An air cylinder of bore 50 swings a robot arm through a 10 mm crank pin, and this piece joins its rod to that pin. The pin carries two ball bearings, 10 x 30 x 9 mm, side by side. The rod has an M14 x 1.5 thread with a locknut, and its tip stands 25 mm from the pin's axis, in the bearings' middle plane. The crank's face is 15 mm behind that plane and slides past; the front is open. The force reverses at each stroke and reaches 1.2 kN at 0.6 MPa. 400 pieces a year.

The load is small: 5 mm of wall round the bearings, 22 wide, carries 1.2 kN at about 5 MPa. So 6061-T6 is enough, and it keeps the moving end light. I mill it from a block as an eye of 40 mm on a 22 mm wide shank, with 7 mm fillets between.

Both bearings go into one seat of 29.98 mm, bored 20 deep from the front, so they line up. A 2 mm lip with a 24 mm hole stops them at the back and leaves the inner rings free. At 22 mm wide the eye clears the crank by 4 mm.

The shank ends 40 mm from the pin, which gives the rod 15 mm of thread. The thread is 17 deep, and the tap drill's point stops about 3 mm short of the bearing seat.

The model, in CadQuery:

```python
"""Rod end."""

import math
import cadquery as cq

DRILL_POINT = 140
LEAD_IN = 0.4

ROD_END_M = 14
ROD_END_PITCH = 1.5
ROD_END_D, ROD_END_W, ROD_END_L, ROD_END_SHANK = 40, 22, 40, 22
PIN_BEARING_D = 30
PIN_BEARING_W = 9
NECK_R = 7
TAP_DEPTH, TAP_DRILLED = 17, 19.5


def rod_end_outline():
    r, half = ROD_END_D / 2, ROD_END_SHANK / 2
    # centre of the neck fillet, tangent to the eye and the shank
    cx = half + NECK_R
    cy = -math.sqrt((r + NECK_R) ** 2 - cx**2)
    k = r / (r + NECK_R)
    return (
        cq.Workplane("XY")
        .workplane(offset=-ROD_END_W / 2)
        .moveTo(-half, -ROD_END_L)
        .lineTo(half, -ROD_END_L)
        .lineTo(half, cy)
        .tangentArcPoint((cx * k, cy * k), relative=False)
        .threePointArc((0, r), (-cx * k, cy * k))
        .tangentArcPoint((-half, cy), relative=False)
        .close()
    )


def tapped(d, pitch, depth, drilled):
    """Thread and core drilling, from the end of the shank along +y."""
    core_r = (d - pitch) / 2
    point = core_r / math.tan(math.radians(DRILL_POINT / 2))
    return (
        cq.Workplane("XY", origin=(0, -ROD_END_L, 0))
        .polyline([
            (0, 0),
            (d / 2, 0),
            (d / 2, depth),
            (core_r, depth),
            (core_r, drilled),
            (0, drilled + point),
        ])
        .close()
        .revolve(360, (0, 0, 0), (0, 1, 0))
    )


eye = (
    rod_end_outline()
    .extrude(ROD_END_W)
    # bearing seat with a smaller through hole below it
    .faces(">Z")
    .workplane(origin=(0, 0, 0))
    .cboreHole(24, PIN_BEARING_D - 0.02, ROD_END_W / 2 + PIN_BEARING_W)
    # lead-in at the seat's mouth: radii on top are neck, seat, eye
    .faces(">Z")
    .edges(cq.selectors.RadiusNthSelector(1))
    .chamfer(LEAD_IN)
    .cut(tapped(ROD_END_M, ROD_END_PITCH, TAP_DEPTH, TAP_DRILLED))
)

result = eye
```
